The robot's base has a laser scanner under its top cover, with only the dome looking out. Design the piece that closes the gap between cover and scanner.

Heights are from the scanner's seat, on its axis:
- Scanner: Ø60 up to 38 mm, Ø43 up to 55 mm, then a Ø42 dome that must see all round. Nothing may rise above 55 mm.
- Cover: 2.9 mm thick with a Ø84.2 hole. Its top falls outwards across the hole, from about 51 to 44 mm.

The piece stays on the cover, which lifts straight up while the scanner stays put. It carries no load beyond handling. It should keep dust out and look like part of the cover, in white. We make 120 a year.

Nothing in this ring is undercut, so a plain two-part mould could make it. But at 120 a year the tool would take years to pay back, so this is printed in PA12 powder and painted.

The outside is Ø84, only 0.2 mm under the cover's hole. Printing can add 0.3 mm and paint 0.1 mm, so some would come out 0.2 mm too large. Below its visible edge the wall is therefore masked from the paint, and sanded until it drops into the hole. The wall is 2 mm thick and reaches down to 29 mm, at least 11 mm below the cover, which leaves room for a fillet of glue. The plain wall has no stop in the hole, so its height must be set while the glue hardens: the cover lies face down with its flat top, which is at 52 mm, on 3 mm strips, and the collar's rim lies on the table. Its slope is then out of sight, and the rest of it is round, so it could be glued in turned the wrong way. A notch in the wall's lower edge, 4 mm wide and 2 mm high, therefore marks the low side, and is turned away from the middle of the cover. The glue still has at least 9 mm of wall there. Inside it is Ø80, leaving 10 mm round the scanner's body.

The top closes in to a Ø44 opening, 0.5 mm clear of the neck all round. It passes over the dome when the cover is lifted. But fine dust would fall through that 0.5 mm slit. A ring of soft EPDM foam closes it, 3 mm thick, Ø54 outside and Ø42 inside, glued under the rim: it hugs the neck and still passes the dome. It is cut from sheet and goes on after painting, so the model below has only its seat, the 5 mm wide flat under the rim. The flat rim ends at 55 mm, level with the dome's foot, so it hides nothing from the scanner.

From the rim the roof slopes down to the cover. That slope is tilted 5° outwards to follow the falling surface, and its edge stands less than 2 mm proud.

The part in CadQuery (millimetres):

```python
"""Scanner collar. Heights are from the floor: the scanner's seat is at z = 200.
Its slope runs out on the cover, which falls away outwards, towards +x."""

import cadquery as cq

SCANNER_COLLAR = 84


def spin(profile):
    """Revolves a profile of (diameter, z)."""
    points = [(d / 2, z) for d, z in profile]
    return cq.Workplane("XZ").polyline(points).close().revolve(360, (0, 0), (0, 1))


d, top = SCANNER_COLLAR, 255
collar = spin([(d - 4, 229), (d, 229), (d, top), (44, top), (44, top - 3), (54, top - 3), (d - 4, 241)])  # the foam ring is glued to the flat under the rim
collar = collar.intersect(
    spin([(0, -30), (d + 8, -30), (d + 8, -1.6), (72, 4.2), (50, 12), (0, 12)])
    .rotate((0, 0, 0), (0, 1, 0), 5)
    .translate((0, 0, 248))
)
# a notch marks the low side, which can't be seen from behind
collar = collar.cut(cq.Workplane("XY").box(8, 4, 4).translate((d / 2, 0, 229)))

result = collar
```
